- Pushes a finished rack of sample tubes at least 26 mm out of its lane, and the racks before it: up to five, 12 N in weight.
- Datum: top of the guide's carriage, over the block's middle; x in the direction of the push.
- Four M3 screws, 10 mm apart in x and 15 in y.
- A crank turns about x = 71, y = 0. Its 5 mm pin has a 15 mm radius and ends 3.5 above the carriage. It pushes with 13 N at mid-stroke, and in a jam with up to 18.7 N there before its motor slips.
- The rack's rear face is at x = -22. The deck it stands on is from 8 to 11 up, and a fence just behind the rack starts at 18.
- The deck has slots 9 wide along x at y = ±35, each with a cross slot 26 x 5 at the home position.
- Spilt urine.
- 500 a year.

One folded sheet can be crank yoke, carriage plate and pusher at once. I take 2 mm stainless for the urine, cut by laser and bent on the brake.

The crank pin runs in a cross slot of 5.4 x 37 mm. The pin sweeps 35 mm, so 1 mm is left at each end. The crank alone sets the stroke, twice its radius.

Two fingers, 7 mm wide and 70 apart, rise through the deck and keep the rack square. Above the deck each widens to a head of 22 mm, which spreads the push and drops through the cross slot at assembly. The heads run from 12.5 to 17 mm up, between deck and fence, and start 2 mm behind the rack, which so moves 28 mm.

Friction at 0.3 is about 4 N. The crank pushes least at mid-stroke. Where the heads meet the rack, 2 mm into the stroke, its lever is √(15² - 13²) = 7.5 mm, and in a jam it can push with 18.7 x 15 / 7.5 = 37 N. If all of that fell on one finger, 15 mm up, the stress would be 37 x 15 / (7 x 2² / 6) = 119 MPa, which this steel bears: it yields at about 210 MPa. A jam could bring one finger there only in the last 0.6 mm of the stroke, where the push passes 65 N.

The model, in CadQuery:

```python
"""Ejector. Pushes a finished rack out of the lane; the crank pin runs in its cross slot.

z = 0 is the bed under the guide; the carriage's top, the brief's datum, is at z = 17.
"""

import math
import cadquery as cq

PLATE_T = 2
DECK_Z = 76
FENCE_Z = (83, 91)
PAWL_SPAN = 70
EJECT_PAWL_X, EJECT_HEAD = -26, 22  # the ejector's fingers stand so far behind its carriage, and have heads so wide
BED_Z = 48
CRANK_R = 15
MOTOR_SHAFT = 5
BLOCK_HOLES = [(x, y) for x in (-5, 5) for y in (-7.5, 7.5)]
CARRIAGE_TOP = 17
YOKE_X = 56
CLEARANCE = {2.9: 3.4, 3: 3.4, 4: 4.5}


def about(middle, width):
    return middle - width / 2, middle + width / 2


SIDES = (-1, 1)


def pawl(x, y, width, top, t):
    """A finger that rises through the deck's slot, on a right-angle bend of inner radius t."""
    low = math.sqrt(0.5)
    bend_x, bend_z = x + 2 * t, CARRIAGE_TOP + 2 * t
    return (
        cq.Workplane("XZ", origin=(0, y + width / 2, 0))
        .moveTo(bend_x, CARRIAGE_TOP)
        .threePointArc((bend_x - 2 * t * low, bend_z - 2 * t * low), (x, bend_z))
        .lineTo(x, top)
        .lineTo(x + t, top)
        .lineTo(x + t, bend_z)
        .threePointArc((bend_x - t * low, bend_z - t * low), (bend_x, CARRIAGE_TOP + t))
        .close()
        .extrude(width)
    )


x, half, (near, far) = EJECT_PAWL_X, PAWL_SPAN / 2 + 3.5, about(YOKE_X, 18)
outline = [(x + 4, -half), (-11, -half), (-11, -13), (near, -13), (near, -24), (far, -24), (far, 24), (near, 24), (near, 13), (-11, 13), (-11, half), (x + 4, half)]
yoke = (
    cq.Workplane("XY", origin=(0, 0, CARRIAGE_TOP))
    .polyline(outline)
    .close()
    .extrude(PLATE_T)
    .edges("|Z and (not <X)")
    .filter(lambda e: abs(abs(e.Center().y) - 24) > 1)
    .fillet(2)
    .edges("|Z")
    .filter(lambda e: abs(abs(e.Center().y) - 24) < 1)
    .fillet(3)
)

slot = (
    cq.Workplane("XY", origin=(YOKE_X, 0, CARRIAGE_TOP))
    .slot2D(2 * CRANK_R + 7, MOTOR_SHAFT + 0.4, 90)
    .extrude(PLATE_T)
)
rider_holes = (
    cq.Workplane("XY", origin=(0, 0, CARRIAGE_TOP))
    .pushPoints(BLOCK_HOLES)
    .circle(CLEARANCE[3] / 2)
    .extrude(PLATE_T)
)
yoke = yoke.cut(slot).cut(rider_holes)

head_low, head_top = DECK_Z + 1.5 - BED_Z, FENCE_Z[0] - 1 - BED_Z
for s in SIDES:
    y = s * PAWL_SPAN / 2
    head = (
        cq.Workplane("YZ", origin=(x, y, (head_low + head_top) / 2))
        .rect(EJECT_HEAD, head_top - head_low)
        .extrude(PLATE_T)
        .edges("|X")
        .fillet(1)
    )
    yoke = yoke.union(pawl(x, y, 7, head_top, PLATE_T)).union(head)

result = yoke
```
